In a robot vacuum the brush roller's gear case needs a lid that also supports the outer ends of its shafts. All shafts lie on one line from the motor's: two fixed 2 mm pins at 14.4 and 28.8 mm, projecting 3.15 mm from the case's rim, and at 47.4 mm the output gear's trunnion, 4.6 mm across, which turns at 1,100 rpm and reaches 2.2 mm past the rim. The case has end radii of 15.5 mm round the motor and 12.4 mm round the output, with screw bosses 28 mm along and 16.6 mm to either side, and 17.2 mm behind the motor; at the drive's 0.2 N m peak the second pin pushes with about 33 N and the trunnion with 17 N, a quarter of that in steady running. Yearly need: 100,000.

The trunnion decides the material. It turns directly in the cover, so I mould the cover in PA6, which wears well as a plain bearing. Over 4.6 × 2.2 mm the pressure is 1.7 MPa at the peak and 0.4 MPa in steady running. At 1,100 rpm the trunnion slides at 0.26 m/s, so steady running comes to 0.42 × 0.26 = 0.11 MPa·m/s. Dry PA6 bears only about 0.1, so the hole must be greased before the cover is put on. The hole is 4.8 mm, 0.2 mm larger than the trunnion.

The pins stand still and need only to be held. Each enters a blind socket, 2.1 mm wide and 3.2 mm deep, so 33 N gives 33 / (2 × 2.45) = 7 MPa beyond the 0.7 mm funnel at its mouth. The plate is 2.2 mm thick, so the sockets continue into caps that rise about 2 mm from it. A 45 degree funnel at each mouth guides the pins in when the cover is put on.

The outline follows the case, with three round ears for 2.2 screws. Everything draws in one direction.

CAD program (FreeCAD, mm):

```python
"""Roller case cover."""

import FreeCAD as App
import Part
from FreeCAD import Vector
from math import acos, cos, degrees, radians, sin

CLEAR_S = 2.5
BOSS_S = 5.2
MODULE = 0.6
PINION_TEETH = 12
CLUSTER_TEETH = (24, 30, 36)
IDLER_TEETH = 36
SOCKET_TEETH = 26
PIN_D = 2
PIN_SEAT = PIN_D + 0.1
PIN_L = 14
PIN_Z = 0.95
TRUNNION_D = 4.6
CASE_TOP = 11.8
CASE_W = 14


def centres(a, b):
    return MODULE * (a + b) / 2


ARM_R = 15.5
DRIVE_ANGLE = 44
DRIVE_TRAIN = [centres(PINION_TEETH, CLUSTER_TEETH[2])]
DRIVE_TRAIN += [DRIVE_TRAIN[0] + centres(PINION_TEETH, IDLER_TEETH)]
DRIVE_TRAIN += [DRIVE_TRAIN[1] + centres(IDLER_TEETH, SOCKET_TEETH)]


def polar(r, angle):
    return Vector(r * cos(radians(angle)), r * sin(radians(angle)), 0)


def discs(points, d, z0, z1):
    return [Part.makeCylinder(d / 2, z1 - z0, p + Vector(0, 0, z0)) for p in points]


def bores(body, points, d, z0, z1):
    return body.cut(discs(points, d, z0, z1))


def lead_ins(body, points, d, mouth, end):
    """Mouths of 45 degrees on holes of that diameter."""
    depth = end - mouth
    return body.cut([Part.makeCone(d / 2 + depth, d / 2, depth, p + Vector(0, 0, mouth)) for p in points])


def pin_sockets(body, points):
    """Blind sockets in a cover, with funnels that find the pins' ends."""
    depth = PIN_Z + PIN_L + 0.05 - CASE_TOP
    body = body.multiFuse(discs(points, 4.6, CASE_W - CASE_TOP, depth + 0.95)).removeSplitter()
    body = bores(body, points, PIN_SEAT, 0, depth)
    return lead_ins(body, points, PIN_SEAT, 0, 0.7)


def drive_points():
    """Shafts of the roller drive along its case: motor, cluster, idler, roller."""
    return [Vector(0, 0, 0), *[polar(d, DRIVE_ANGLE) for d in DRIVE_TRAIN]]


def drive_screws():
    spots = [(28, 16.6, 0), (28, -16.6, 0), (-17.2, 0, 0)]
    turn = App.Rotation(Vector(0, 0, 1), DRIVE_ANGLE)
    return [turn.multVec(Vector(*s)) for s in spots]


def drive_plate(height):
    big, small = ARM_R, 12.4
    start, end = drive_points()[0], drive_points()[3]
    a = degrees(acos((big - small) / DRIVE_TRAIN[2]))

    def at(c, r, turn):
        return c + polar(r, DRIVE_ANGLE + turn)

    edges = [
        Part.Arc(at(start, big, a), at(start, big, 180), at(start, big, -a)).toShape(),
        Part.LineSegment(at(start, big, -a), at(end, small, -a)).toShape(),
        Part.Arc(at(end, small, -a), at(end, small, 0), at(end, small, a)).toShape(),
        Part.LineSegment(at(end, small, a), at(start, big, a)).toShape(),
    ]
    plate = Part.Face(Part.Wire(edges)).extrude(Vector(0, 0, height))
    ears = discs(drive_screws(), BOSS_S + 2, 0, height)
    return plate.multiFuse(ears).removeSplitter()


t = CASE_W - CASE_TOP
p = drive_plate(t)
p = pin_sockets(p, drive_points()[1:3])
p = bores(p, drive_points()[3:], TRUNNION_D + 0.2, 0, t)
p = bores(p, drive_screws(), CLEAR_S, 0, t)

result = p.removeSplitter()
Part.show(result)
```
